Two ram stands on a lifting head need a level member between them, which also carries the tilt cylinder. Two a year.

Datum: on its top face, midway between the stands and between the two plates of each, x toward the stands, y rearward. Each stand is two plates, 180 mm apart inside, starting at x = ±450; between them hangs a ram's eye bar, from x = ±557 outward. Stripping pulls the stands apart with 30 kN here.

The cylinder's two feet stand at x = ±60, y = 185 to 315, and together push 37.4 kN or pull 30 kN, at 120 bar. Below, a shift cylinder pushes 15 kN or pulls 9 kN along x at x = −50, y = 260, its pin 85 mm under the datum. A valve block needs two M10 threads at x = −250, y = −115 and 155.

A hanger, 140 mm wide in x and 80 mm in y, passes through the middle and swings ±10° about an axis 430 mm above. Its 160 mm flange must pass during assembly.

The cylinder stands behind the hanger, so the member has to reach round an opening. One flat plate does this without joints.

The window is 190 × 300 mm. The 160 mm flange drops through it, and the hanger, which swings to 124 mm at the underside, keeps 26 mm. Behind the window a strip 175 mm wide carries the cylinder's feet.

Take that strip alone, simply supported at the stands: 18.7 kN × 390 mm / 46,700 mm³ = 156 MPa at 40 mm thick. At 25 mm it would be 400 MPa, past the yield of S235. The shift cylinder, 65 mm below the plate's middle, adds 12 MPa. The feet also stand 250 mm behind the middle of the ends and twist each with 18.7 kN × 250 mm = 4.7 kN·m: 57 MPa of shear, where S235 of this thickness yields at 130 MPa. The 30 kN pull adds only 4 MPa in the 180 mm wide ends.

Those ends fit between the stand plates and are bevelled and butt-welded. At 40 mm the plate is plasma-cut, then drilled and tapped 20 mm deep for the valve block.

The model, in CadQuery:

```python
"""Head tie. The origin lies at mid-thickness, 20 mm below the datum on the top face."""

import cadquery as cq

PORT = 20.96
PITCH = {5: 0.8, 6: 1, 8: 1.25, 10: 1.5, 12: 1.75, 16: 2, 18: 1, 20: 2.5, PORT: 1.814, 22: 1.5, 24: 1.5, 25: 1.5, 36: 2}
CORE = {5: 4.2, 6: 5, 8: 6.8, 10: 8.5, 12: 10.2, 16: 14, 18: 17, 20: 17.5, PORT: 19, 24: 22.5, 25: 23.5, 36: 34}
TIE_T = 40
TIE_WINDOW = (190, 300, 30)
TIE_PLATE = [(540, -90), (410, -90), (170, -230), (-170, -230), (-410, -90), (-540, -90), (-540, 90), (-410, 90), (-170, 325), (170, 325), (410, 90), (540, 90)]
HEAD_VALVE_SCREWS = (0, 270)
HEAD_VALVES_AT = (-250, 20)


def drilling(d, depth):
    """A drilled hole with its point, from z = 0 down."""
    return (
        cq.Workplane("XZ")
        .polyline([(0, 0), (0, -depth - 0.3 * d), (d / 2, -depth), (d / 2, 0)])
        .close()
        .revolve(360, (0, 0), (0, 1))
    )


def tapping(d, depth, drilled=None):
    """A blind tapped hole, from z = 0 down."""
    thread = cq.Workplane("XY").circle(d / 2).extrude(-depth)
    return drilling(CORE[d], drilled or depth + 3 * PITCH[d]).union(thread)


def grid(across, along):
    return [(a * across / 2, b * along / 2) for b in ((-1, 1) if along else (0,)) for a in ((-1, 1) if across else (0,))]


width, height, radius = TIE_WINDOW
window = cq.Workplane("XY").box(width, height, TIE_T).edges("|Z").fillet(radius)

# its ends are bevelled by the welder and butt-welded between the stand plates
tie = cq.Workplane("XY").polyline(TIE_PLATE).close().extrude(TIE_T / 2, both=True).cut(window)

for x, y in grid(*HEAD_VALVE_SCREWS):
    tie = tie.cut(tapping(10, 20).translate((HEAD_VALVES_AT[0] + x, HEAD_VALVES_AT[1] + y, TIE_T / 2)))

result = tie
```
